Please design the journal on which an air cylinder swivels at the side of an aluminium lid. The lid has a round seat there, 28.5 across and 1.5 deep, with a blind M8 thread at its centre. A bronze bush of 16 mm bore and 15 long must turn freely on the part, starting about 2 mm outside the lid's face, and a 24 mm washer will close the outer end. The cylinder's axis passes 35 outside the lid's face and loads the part across with up to 344 N, in both directions, 150 times an hour. Electrolyte vapour is about; 400 a year are wanted.

The load hangs well outside the lid: 344 N x 36.5 mm to the seat's floor is 12.6 N·m. A bare screw would have to take that in bending. A wide collar, clamped against the seat, takes it instead, and the M8 screw through the middle only pulls.

- **Collar:** 28 across, which fits the 28.5 seat, and 3.5 thick. It stands 2 out of the lid and keeps the bush clear of the wall.
- **Journal:** 15.97 in diameter for the 16 mm bush, and 15.4 long. The washer clamps on its end face, so the 15 mm bush keeps 0.4 of end play however tight the screw is.
- **Bore:** 8.4, clear of the M8.

At the collar the hollow journal sees about 31 MPa. The part is turned from 303 bar, which resists the vapour, with journal, shoulder and bore cut in one chucking so that they run true.

The model, in CadQuery:

```python
"""Trunnion. Its collar is clamped to the lid's side and takes the overhung cylinder's moment, so that the screw only pulls. It is drawn from the seat's floor, 1.5 inside the lid's face, with z pointing out of the lid."""

import cadquery as cq

BUSH_L = 15
PIN_PLAY = 0.03
PIN_CHAMFER = 0.5
JOURNAL_D = 16
JOURNAL_L = BUSH_L + 0.4
COLLAR_D = 28
COLLAR_T = 3.5
TRUNNION_BORE = 8.4


trunnion = (
    cq.Workplane("XY")
    .circle(COLLAR_D / 2)
    .extrude(COLLAR_T)
    .faces(">Z")
    .workplane()
    .circle((JOURNAL_D - PIN_PLAY) / 2)
    .extrude(JOURNAL_L)
    .faces(">Z")
    .edges()
    .chamfer(PIN_CHAMFER)
    .faces(">Z")
    .workplane()
    .hole(TRUNNION_BORE)
)

result = trunnion
```
